60,000 of these are needed a year, one for each suction fan in a cleaning robot. The piece carries the fan's motor and closes the top of its housing.

Datum: fan axis, on the housing's flat top; mm.

- The housing has an opening Ø59.4 for the wheel, with a 0.4 lead-in at its edge. It must be covered.
- Locating pegs Ø3 at (0,±33), standing 2.5 high.
- Four 2.9 mm screws at (±20,±33) clamp the whole fan.
- Board posts Ø6.2 rise from the housing at (±27,±22).
- Motor: Ø28, 64 g, with a boss Ø8, 2 long, and three M2.5 holes on a 19 circle, the first on +y. It turns at 25,000 rpm with up to 25 mN m.
- The motor loses about 5 W as heat. Air moves on the wheel's side.
- Stay within x=±34 and y=±42.

Heat decides the material. The motor's 5 W must get out through its face, and moving air washes the other side. Aluminium spreads that heat over the whole plate; a moulded lid would hold it in. I estimate a rise of about 15 K, still to be measured.

A flat blank of 1.5 mm 5052-H32 is enough for a 64 g motor, and at this volume it is stamped with all its holes.

The outline follows what is in the way. It is 62 mm wide in the middle and overlaps the wheel's opening, lead-in included, by 0.6 mm at the closest. Toward the ends it narrows to 47.4 mm and passes the board posts with 0.2 mm to spare. It is 74 mm long, to reach the pegs and screws.

Two 3.1 mm holes on the pegs set its place, and an 8.1 mm hole centres the motor's boss. The wheel therefore runs true in its housing, and the clamping screws need only loose 3.3 mm holes.

The part in CadQuery (millimetres):

```python
"""Fan plate. Carries the motor and closes the housing. The air behind the impeller washes it: the motor's 5 W warm it by about 15 K."""

import math
import cadquery as cq

CLEAR_D = 3.3
FAN_W = 74.0
FAN_SCREWS = (40.0, 66.0)
FAN_PLATE, FAN_PLATE_T, FAN_PLATE_R = [(31, 9), (23.7, 19.8), (23.7, FAN_W / 2)], 1.5, 3.0  # a quarter of its outline
FAN_PEGS, FAN_PEG_D = [(0, 33), (0, -33)], 3.0
FAN_BOSS_D = 8.0
FAN_MOTOR_PCD = 19.0


def polar(r, angle):
    return r * math.cos(math.radians(angle)), r * math.sin(math.radians(angle))


def both_ends(points):
    """The points, and the same turned half round the fan axis."""
    return [*points, *[(-x, -y) for x, y in points]]


def corners(size):
    return [(i * size[0] / 2, j * size[1] / 2) for i in (1, -1) for j in (1, -1)]


PLATE_HOLE_D = 2.7
FAN_MOTOR_SCREWS = [polar(FAN_MOTOR_PCD / 2, 90 + 120 * k) for k in range(3)]
FAN_PLATE_OUTLINE = both_ends([*FAN_PLATE, *[(-x, y) for x, y in FAN_PLATE[::-1]]])
FAN_PLATE_HOLES = [(FAN_BOSS_D + 0.1, [(0, 0)]), (FAN_PEG_D + 0.1, FAN_PEGS), (PLATE_HOLE_D, FAN_MOTOR_SCREWS), (CLEAR_D, corners(FAN_SCREWS))]

plate = cq.Workplane("XY").polyline(FAN_PLATE_OUTLINE).close().extrude(FAN_PLATE_T).edges("|Z").fillet(FAN_PLATE_R)
for d, places in FAN_PLATE_HOLES:
    plate = plate.faces(">Z").workplane(origin=(0, 0, 0)).pushPoints(places).hole(d)

result = plate
```
